One tendon of a robot hand has to cross a 12.7 mm gap between two plates almost level, entering and leaving upright through the plates. A guide at each crossing turns its 2 mm PTFE tube through about 88 degrees, with the tube's middle on a radius of 8 mm. Each plate is 3 mm thick with a 6.5 mm hole for the guide, and the guides stand about 63 mm apart. The line pulls with up to 20 N, which loads a guide with 20 N toward its plate and 20 N sideways. The mechanism is used indoors and should stay visible. Twenty guides a year are needed.

A smooth curved mouth this small suits resin printing, and clear resin leaves the tube in view. It is printed with the bell upward, so no support marks the face that the tube lies on.

The bell's surface has a 7 mm radius, which puts the middle of a 2 mm tube on 8 mm. It opens from a 2.4 mm bore. A 6.2 mm shank fills the plate's thickness, and a 13 mm flange rests on the side facing the gap. The line pulls that flange against the plate, so the adhesive mainly holds the guide in place when the line is slack.

The flange stands 3.8 mm into the gap. Its curve covers 76 of the 88 degrees, and the tube makes the last 12 over the rim. A full quarter turn would need a flange of more than 16 mm. The rim is the place to inspect for wear.

The model, in CadQuery:

```python
"""Fairlead. A bell mouth that the tube lies on. z = 0 is flush with the plate's far face; the line's pull presses the flange on the near one."""

import math
import cadquery as cq

PLATE_T = 3
EDGE = 0.4
TUBE_D = 2
BEND_R = 8
FAIRLEAD_D = 13
FAIRLEAD_BORE = 2.4
FAIRLEAD_SHANK = 6.2

bell = BEND_R - TUBE_D / 2
lip = math.sqrt(bell ** 2 - (bell - (FAIRLEAD_D - FAIRLEAD_BORE) / 2) ** 2)
half_angle = math.asin(lip / bell) / 2
mouth_mid = (FAIRLEAD_BORE / 2 + bell * (1 - math.cos(half_angle)), bell * math.sin(half_angle))

fairlead = (
    cq.Workplane("XZ")
    .moveTo(FAIRLEAD_BORE / 2, 0)
    .threePointArc(mouth_mid, (FAIRLEAD_D / 2, lip))
    .lineTo(FAIRLEAD_D / 2, PLATE_T)
    .lineTo(FAIRLEAD_SHANK / 2, PLATE_T)
    .lineTo(FAIRLEAD_SHANK / 2, EDGE)
    .lineTo(FAIRLEAD_SHANK / 2 - EDGE, 0)
    .close()
    .revolve(360, (0, 0), (0, 1))
)

result = fairlead
```
